All the gear in a switch cabinet, under 6 kg, is mounted on this part on the bench and goes in through a 350 x 450 mm opening. From its centre (x right, y up), two M6 studs on the cabinet's back stand at (0, ±205). Each has a serrated flange nut run on beforehand, its face 13.9 mm from that back, so that the plate is clamped between two nuts. The front face must lie 15.8 mm from that back.

M5 screws enter from the front at (-155, -77), (-155, 19), (83, -55) and (83, -3), and M4 at (6, 131), (131, 131), (35, 205), (135, 205), (35, 57), (135, 57), (160, 185) and (160, -55). Nobody can reach behind it afterwards. M8 wall bolts at (±175, ±225) need room for a socket. A hand crank on the gear twists it in its plane with 18 N m. It must be earthed through its fixings. Make 1,500 a year.

Bare galvanised sheet suits this: serrated nuts bite into the zinc and earth the plate, with no paint to mask. At 340 x 440 mm it passes the opening with 5 mm on every side.

The two long edges fold back 15.8 mm and rest on the cabinet's back. They stiffen the 1.9 mm sheet and support it away from the studs. The crank's 18 N m is only 18 / 0.41 = 44 N at each stud.

The corners are cut off by 10 mm and the folded edges stop there too, so the nearest metal is 15.8 mm from a wall bolt's centre, enough for a 13 mm socket.

Since nobody can hold a nut behind it, the screw holes are 5.4 and 6.4 mm for M4 and M5 clinch nuts. The stud holes are 6.6 mm. Everything is laser cut before the two folds.

CAD program (FreeCAD, mm):

```python
"""Mounting plate."""

import FreeCAD as App
import Part
from FreeCAD import Vector
import math

THIN = 1.21
THICK = 1.9
THICK_BEND = 1.9
PLATE, PLATE_Z, PLATE_STUDS = (340, 440), 17, [(0, 205), (0, -205)]
RAIL_X = -10
RAIL_Y = 131
RAIL_SCREWS = (16, 141)
DUCT_X, DUCT_YS, RISER_X, RISER_Y = -15, (205, 57), 160, 215  # the upright wiring duct on the plate ends at y = 215, clear of a socket on the wall bolt
SHORT_SCREWS, LONG_SCREWS = (50, 150), (30, 270)
PLATE_SCREWS = ([(RAIL_X + x, RAIL_Y) for x in RAIL_SCREWS] + [(DUCT_X + x, y) for y in DUCT_YS for x in SHORT_SCREWS]
                + [(RISER_X, RISER_Y - y) for y in LONG_SCREWS])
SWITCH_X = -7
SWITCH_Y = -29
FEET = [(-148, -48), (-148, 48), (90, -26), (90, 26)]
CLINCH_HOLE = {3: 4.2, 4: 5.4, 5: 6.4, 6: 8.7}


def rods(d, z0, z1, places):
    return [Part.makeCylinder(d / 2, z1 - z0, Vector(x, y, z0)) for x, y in places]


def channel(half, face, ends, gauge, radius):
    """A U section by its outside: half its width, the level of its web's face, and where its two legs end."""
    inner = half - gauge
    bend_x, bend_z = inner - radius, face - gauge - radius

    def line(a, b):
        return Part.makeLine(Vector(a[0], 0, a[1]), Vector(b[0], 0, b[1]))

    def bend(side, r):
        points = [Vector(side * (bend_x + r * math.cos(a)), 0, bend_z + r * math.sin(a))
                  for a in (0, math.pi / 4, math.pi / 2)]
        return Part.Arc(*points).toShape()

    edges = [
        line((-half, ends[0]), (-half, bend_z)),
        bend(-1, radius + gauge),
        line((-bend_x, face), (bend_x, face)),
        bend(1, radius + gauge),
        line((half, bend_z), (half, ends[1])),
        line((half, ends[1]), (inner, ends[1])),
        line((inner, ends[1]), (inner, bend_z)),
        bend(1, radius),
        line((bend_x, face - gauge), (-bend_x, face - gauge)),
        bend(-1, radius),
        line((-inner, bend_z), (-inner, ends[0])),
        line((-inner, ends[0]), (-half, ends[0])),
    ]
    return Part.Face(Part.Wire(edges))


x, y, corner = PLATE[0] / 2, PLATE[1] / 2, 10
flat_x = x - THICK - THICK_BEND
outline = [(flat_x, corner - y), (flat_x, y - corner), (flat_x - corner, y), (corner - flat_x, y),
           (-flat_x, y - corner), (-flat_x, corner - y), (corner - flat_x, -y), (flat_x - corner, -y)]
outline = Part.makePolygon([Vector(px, py, -THICK) for px, py in outline + outline[:1]])
plate = Part.Face(outline).extrude(Vector(0, 0, THICK))

section = channel(x, 0, (THIN - PLATE_Z,) * 2, THICK, THICK_BEND)
section.translate(Vector(0, corner - y, 0))
plate = plate.fuse(section.extrude(Vector(0, 2 * (y - corner), 0))).removeSplitter()

holes = rods(6.6, -THICK, 0, PLATE_STUDS)
holes += rods(CLINCH_HOLE[4], -THICK, 0, PLATE_SCREWS)
holes += rods(CLINCH_HOLE[5], -THICK, 0, [(SWITCH_X + fx, SWITCH_Y + fy) for fx, fy in FEET])  # clinch nuts
plate = plate.cut(holes)

result = plate
Part.show(result)
```
